A flower gripper is built between two parallel cheek plates. This part sits between them and takes the flange of the tube from which the gripper hangs.

Datum: the flange's centre on its seat; x along the cheeks.

- Cheeks: 45 mm apart, 4.76 mm thick, each with 5.5 mm holes at x = ±42, 6 mm below the seat
- Flange: 31.5 mm pilot, 4 mm long; four 6.6 mm holes on a 50 mm circle at 45° to x; one 6 mm dowel on the same circle at x = 25, reaching 10 mm in
- Two 4 mm air hoses and a 3 mm cable come down the tube and pass through this part to the gripper's cylinder
- Torque about the tube: 54 N m at the arm's peak
- Wet stems drip on it
- Ten a year

The torque has to pass from one dowel into four cheek screws. The dowel sits 25 mm out, so 54 N m is 2,160 N, or 36 MPa over 6 x 10 mm of aluminium. The cheek screws, 47.6 mm from the centre, take 284 N each.

The part is a piece of 6061-T6 flat bar, 110 x 45 x 12 mm. Its width sets the distance between the cheeks. The cheek holes lie 6 mm below the seat, so 12 mm of thickness puts them in the middle, and it gives the four M6 screws a full 12 mm of thread.

The pilot bore goes right through and leaves 6.75 mm at each side. The M5 threads in the edges are 10 mm deep and stand outside the flange's screws. After sawing, one bore on the mill and a drilling jig finish it.

The part in build123d (millimetres):

```python
"""Mount block. The tube's flange seats on z = 0; z points away from it, down into the block."""

from build123d import *

TOOL_PCD, TOOL_PILOT, TOOL_DOWEL = 50, 31.5, 6  # ISO 9409-1-50-4-M6
CHEEK_GAP = 45
BLOCK_T = 12
MOUNT_LENGTH = 110
MOUNT_SCREWS = (-42, 42)
PITCH = {3: 0.5, 4: 0.7, 5: 0.8, 6: 1, 8: 1.25, 10: 1.5, 12: 1.75, 16: 2}
DOWN = (Align.CENTER, Align.CENTER, Align.MAX)
FLIP, CUT = Rot(180, 0, 0), Mode.SUBTRACT
BACK = Rot(-90, 0, 0)


def block(xs, ys, zs, r=0, along=Axis.Z, mode=Mode.ADD):
    box = Solid.make_box(xs[1] - xs[0], ys[1] - ys[0], zs[1] - zs[0], Plane((xs[0], ys[0], zs[0])))
    add(box.fillet(r, box.edges().filter_by(along)) if r else box, mode=mode)


def circle_of(d, angles, z=0):
    """Places on a bolt circle: at the angles, or so many evenly spaced."""
    angles = [360 * k / angles for k in range(angles)] if isinstance(angles, int) else angles
    return [Rot(0, 0, a) * Pos(d / 2, 0, z) for a in angles]


def both_ends(length):
    """Places on the two ends of a bar that lies along z about the origin."""
    return [end * Pos(0, 0, length / 2) for end in (Location(), FLIP)]


def holes(places, d, depth):
    """Plain holes, down each place's z."""
    with Locations(*places):
        Cylinder(d / 2, depth, align=DOWN, mode=CUT)


def blind_threads(places, m, depth):
    """Tapped holes whose core drill goes three pitches deeper."""
    holes(places, m, depth)
    holes(places, round(m - PITCH[m], 1), depth + 3 * PITCH[m])


def tool_screws(z):
    return circle_of(TOOL_PCD, (45, 135, 225, 315), z)


def mount_block_screws():
    return [Pos(x, 0, BLOCK_T / 2) * BACK * end for x in MOUNT_SCREWS for end in both_ends(CHEEK_GAP)]


with BuildPart() as bar:
    block((-MOUNT_LENGTH / 2, MOUNT_LENGTH / 2), (-CHEEK_GAP / 2, CHEEK_GAP / 2), (0, BLOCK_T))
    holes([Pos(0, 0, BLOCK_T)], TOOL_PILOT, BLOCK_T)
    holes(tool_screws(BLOCK_T), 6, BLOCK_T)
    holes(circle_of(TOOL_PCD, [0], BLOCK_T), TOOL_DOWEL, BLOCK_T)
    blind_threads(mount_block_screws(), 5, 10)

result = bar.part
```
